Behind a mast, a counterweight and its two ropes move up and down between two upright channels. Please close the back of that shaft so that nobody can reach in, and so that one person can open it to inspect the ropes.

Heights are from the floor, widths from the middle. The channels' outer faces are at ±300 mm, and their rear flanges are 76 mm wide. They have M6 threads at ±262 mm, at heights of 1,440, 1,845 and 2,250 mm; the screws' heads are 10.5 mm across. Below 1,402 mm a cabinet already covers the shaft, and a hood 380 mm wide begins at 2,290 mm, its back 45 mm ahead of the flanges' rear faces. Beside the hood the shaft is open on top, as far as the mast, 140 mm ahead of those faces. Two bow handles with 120 mm hole centres, for M6, belong at ±140 mm and 1,800 mm. The weight never touches this piece. Six a year.

A single sheet is stiff enough, since the channels hold it along both sides. It measures 592 x 877 mm, from 1,410 to 2,287 mm, which leaves 8 mm of height to the cabinet and 3 mm to the hood and keeps its edges 4 mm inside the channels' faces.

A flat sheet that ends with the channels, at 2,282 mm, doesn't keep hands out at the top: a 45 mm slot stays open behind the hood, and a hole of about 100 x 130 mm on each side of it, so a hand can reach the ropes. So the sheet has a lip, folded forward 3 mm above the channels' ends: 40 mm deep behind the hood and 135 mm deep beside it. That leaves about 5 mm to the mast and 5 mm of play round the hood, too narrow for a finger, and the sheet can still rise off its screws.

In 2.28 mm steel it weighs about 10 kg, which one person can lift but not easily hold while turning screws. So the upper two holes are keyholes: a 12 mm opening passes the screw's head, and the sheet drops 12 mm onto the shank and hangs there. To come off it rises as far again, with its lip clear round the hood. The other four fixing holes are plain, 6.6 mm, and so are the four for the handles.

Laser cutting makes the outline and all holes; the lip adds one fold on a press brake and 0.8 kg. The outline is ground to a 0.4 mm chamfer before painting, because hands go there.

CAD program (build123d, mm):

```python
"""Guard cover, drawn lying on its back: x is the width from the middle, y the height from the floor, z forward from its rear face."""

from build123d import *

T2 = 2.28
CLEAR = {3: 3.2, 4: 4.5, 5: 5.5, 6: 6.6, 8: 9, 10: 11, 12: 13.5, 16: 17.5, 20: 22}
EDGE_BREAK = 0.4  # ground on the cut edges that a hand meets; small pieces are tumbled instead
MAST_TOP = 2282
GUARD_HALF = 300
COVER_LOW = 1410
BEND_R = 3
COVER_TOP = MAST_TOP + BEND_R + T2  # the bend starts level with the channels' ends
HOOD_HALF = 190
HOOD_PLAY = 5
LIP_BACK = 40  # behind the hood
LIP_SIDE = 135  # beside the hood, as far as the mast
COVER_SCREW_X = 262
COVER_SCREW_ZS = (1440, 1845, 2250)
KEYHOLE = 12  # the covers hang on their top screws
HANDLE_HOLES = (-60, 60)
GUARD_HANDLES = [(s * 140, 1800) for s in (1, -1)]
SIDES = (1, -1)  # left, right
CUT = Mode.SUBTRACT


def outline(*points, mode=Mode.ADD):
    turning = sum(a[0] * b[1] - a[1] * b[0] for a, b in zip(points, points[1:] + points[:1]))
    Polygon(*(points if turning > 0 else points[::-1]), align=None, mode=mode)


def panel(x0, x1, y0, y1, r=0, mode=Mode.ADD):
    with Locations(((x0 + x1) / 2, (y0 + y1) / 2)):
        RectangleRounded(x1 - x0, y1 - y0, r, mode=mode) if r else Rectangle(x1 - x0, y1 - y0, mode=mode)


def holes(points, d, mode=CUT):
    with Locations(*points):
        Circle(d / 2, mode=mode)


def break_edges(sheet):
    """Chamfers the folded sheet's outline and openings, but not the lines where its bend starts and ends."""
    rims = [edge for edge in sheet.edges() if not edge.is_closed and round(edge.length, 2) != T2]
    chamfer([edge for edge in rims if round(edge.center().Y, 2) != MAST_TOP and round(edge.center().Z, 2) != round(T2 + BEND_R, 2)], EDGE_BREAK)


def oblong(x0, x1, y0, y1):
    return (x0, y0), (x1, y0), (x1, y1), (x0, y1)


COVER_SCREWS = [(s * COVER_SCREW_X, z) for s in SIDES for z in COVER_SCREW_ZS]


def keyholes(points, down, mode=CUT):
    """The screw's head passes the large end, which lies that way (degrees)."""
    with Locations(*[Location(c, down) for c in points]):
        Circle(CLEAR[6] / 2, mode=mode)
        outline(*oblong(0, KEYHOLE, -CLEAR[6] / 2, CLEAR[6] / 2), mode=mode)
        holes([(KEYHOLE, 0)], KEYHOLE, mode)


with BuildPart() as p:
    with BuildSketch():
        panel(4 - GUARD_HALF, GUARD_HALF - 4, COVER_LOW, COVER_TOP)
        holes([c for c in COVER_SCREWS if c[1] < COVER_SCREW_ZS[-1]] + [(x + u, z) for x, z in GUARD_HANDLES for u in HANDLE_HOLES], CLEAR[6])
        keyholes([c for c in COVER_SCREWS if c[1] == COVER_SCREW_ZS[-1]], -90)
    extrude(amount=T2)
    with BuildSketch(Plane.XZ.offset(-COVER_TOP)):  # the lip, which closes the shaft's top round the hood
        panel(4 - GUARD_HALF, GUARD_HALF - 4, T2, T2 + LIP_SIDE)
        panel(-HOOD_HALF - HOOD_PLAY, HOOD_HALF + HOOD_PLAY, T2 + LIP_BACK, T2 + LIP_SIDE, mode=CUT)
    extrude(amount=T2)
    for corner, r in (((0, COVER_TOP - T2, T2), BEND_R), ((0, COVER_TOP, 0), BEND_R + T2)):
        fillet(p.edges().filter_by(Axis.X).sort_by_distance(corner)[0], r)
    break_edges(p)

result = p.part
```
